Needed, 1,000 a year: the swinging arm that carries a cleaning robot's squeegee under its chassis, whose underside is 165 mm above the floor. Measured back from the vertical swing axis and up from the floor, it joins a 26 mm steel sleeve on that axis (136 to 164 mm up) to two 8 mm link pins at 130.7 back, 108 up and at 110.7 back, 138 up, with the links outside, 60.3 mm apart between their flanges. It also holds the 8 mm pin of an actuator, 53.6 mm wide with its spacers, at 3 back, 104 up, whose line falls 16.5 degrees to the rear and whose pin the floor may draw 12 mm along that line. At 25 degrees each way its side meets a stop pin, 50 mm behind the axis and 145 to 165 mm up, with up to 1.2 kN, in spray and grit.

The pins need two cheeks and the sleeve needs a roof, so the arm is a U that opens downward, with the actuator inside. It is laser cut from 3 mm S235 and bent. Steel lets the sleeve be welded into a 26.2 mm hole in the roof, and powder coating follows.

The U is 60 mm wide outside, which gives each link 0.15 mm of play, or about 0.07 mm under 0.08 mm of powder, and 54 mm inside for the actuator and its spacers. The roof's top is at 160 mm, 5 mm under the chassis. The stop pins therefore strike the cheeks beside the roof, which carries the blow across; lower down, the cheek would bend.

The two link holes are drilled and reamed in line after bending. They and the actuator's slot are masked for the powder, and greased at assembly: a coat of 0.08 mm would close the holes to 7.84 mm, too tight for the pins, which measure 7.95 mm, and leave the sliding pin only 0.09 mm in its slot. The sleeve's bore is masked too, or the bushes pressed into it would grip the swing post. The actuator's pin sits in a slot 8.2 mm wide with 12 mm of travel, sloped along the actuator's line, so the squeegee can ride up over a bump without changing the actuator's length.

The model, in build123d:

```python
"""Yoke."""

from math import asin, cos, degrees, radians, tan
from build123d import *

UP = (0, 0, 1)
DOWN = (0, 0, -1)
FRONT = (0, -1, 0)
RIGHT = (1, 0, 0)
BASE = (Align.CENTER, Align.CENTER, Align.MIN)


def oblong(x0, x1, y0, y1, r):
    return [(x1, y0, r), (x1, y1, r), (x0, y1, r), (x0, y0, r)]


SHEET, BEND_R = 3, 3  # bent brackets
LINK_L = 110
LIFT = 35
LINK_SLOPE = degrees(asin(LIFT / LINK_L))
LINK_RUN = LINK_L * cos(radians(LINK_SLOPE))
FORK_HALF = 30
PIN_D = 8
TOWER_Z, TOWER_PIN = 56, 17
STAGGER = Vector(0, -20, 30)  # from a lower pin to the upper one
HORN = Vector(0, 14, -46)
FLOAT = 12
SWING_Y = -85
SLEEVE_D = 26
YOKE_TOP = 160
YOKE_Z = 90
BAR_PIN = Vector(0, 150, TOWER_Z + TOWER_PIN)
BAR_PIVOT = BAR_PIN + Vector(0, -LINK_RUN, LIFT)
YOKE_PIN = Vector(0, -82, 104)


def outline(corners, z=0, plane=Plane.XY):
    """A sketch of straight sides and round corners, z above the plane."""
    ends = []
    for a, (x, y, r), b in zip(corners[-1:] + corners[:-1], corners, corners[1:] + corners[:1]):
        at, p, q = Vector(x, y, z), Vector(x - a[0], y - a[1]).normalized(), Vector(b[0] - x, b[1] - y).normalized()
        half = radians(p.get_angle(q)) / 2
        points = (at - p * r * tan(half), at + (q - p).normalized() * r * (1 / cos(half) - 1), at + q * r * tan(half)) if r else (at,)
        ends.append([plane.from_local_coords(point) for point in points])
    edges = []
    for here, there in zip(ends, ends[1:] + ends[:1]):
        if len(here) > 1:
            edges.append(Edge.make_three_point_arc(*here))
        if (there[0] - here[-1]).length > 1e-5:
            edges.append(Edge.make_line(here[-1], there[0]))
    return Face(Wire(edges))


def stand(at, way=UP):
    """A place whose z points along way."""
    return Plane(at, z_dir=way).location if abs(Vector(way).X) > 1e-6 else Plane(at, RIGHT, way).location


def at_z(points, z, way=UP, plane=Plane.XY):
    """Places at the points of a plane, z above it."""
    return [plane.location * stand((x, y, z), way) for x, y in points]


def pegs(places, d, length, mode=Mode.ADD):
    with Locations(*places):
        Cylinder(d / 2, length, align=BASE, mode=mode)


def holes(places, d, depth):
    pegs(places, d, depth, Mode.SUBTRACT)


def folded(line, plane, start, end, t=SHEET):
    """Sheet bent along a line of points (u, v), with the metal on its left, from start to end along the plane's normal."""
    near, far = [], []
    for k, (u, v) in enumerate(line):
        ways = [(Vector(*b) - Vector(*a)).normalized() for a, b in zip(line, line[1:])][max(k - 1, 0):k + 1]
        p, q = ways[0], ways[-1]
        shift = Vector(-p.Y - q.Y, p.X + q.X) * (t / (1 + p.dot(q)))
        radii = (0, 0) if len(ways) == 1 else (BEND_R + t, BEND_R) if p.cross(q).Z > 0 else (BEND_R, BEND_R + t)
        near.append((u, v, radii[0]))
        far.append((u + shift.X, v + shift.Y, radii[1]))
    extrude(outline(near + far[::-1], start, plane), end - start, dir=plane.z_dir)


BACKWARD = Plane((0, 0, 0), RIGHT, FRONT)  # u is x, v is z, and w is -y


def across(*points, start=-150):
    """Places for holes along x through the points."""
    return [stand((start, p.Y, p.Z), RIGHT) for p in map(Vector, points)]


def float_slot(pin, way, width):
    """Through both cheeks, from the end in which the pin lifts."""
    r = width / 2
    extrude(outline(oblong(-r, FLOAT + r, -r, r, r), plane=Plane(pin, way, RIGHT)), FORK_HALF + 1, both=True, mode=Mode.SUBTRACT)


YOKE_PINS = [p - Vector(0, SWING_Y, 0) for p in (YOKE_PIN, BAR_PIVOT, BAR_PIVOT + STAGGER)]

end = YOKE_PINS[1].Y + 12
with BuildPart() as yoke:
    folded([(FORK_HALF, YOKE_Z), (FORK_HALF, YOKE_TOP), (-FORK_HALF, YOKE_TOP), (-FORK_HALF, YOKE_Z)], BACKWARD, -end, 22)
    side = [(-22, YOKE_TOP + 1, 0), (-22, YOKE_Z + 24, 8), (-6, YOKE_Z, 8), (end, YOKE_Z, 10), (end, YOKE_TOP + 1, 0)]
    extrude(outline(side, plane=Plane.YZ), 40, both=True, mode=Mode.INTERSECT)
    holes(at_z([(0, 0)], YOKE_TOP, DOWN), SLEEVE_D + 0.2, SHEET)
    holes(across(*YOKE_PINS[1:]), PIN_D, 300)
    float_slot(YOKE_PINS[0], BAR_PIVOT + HORN - YOKE_PIN, PIN_D + 0.2)

result = yoke.part
```
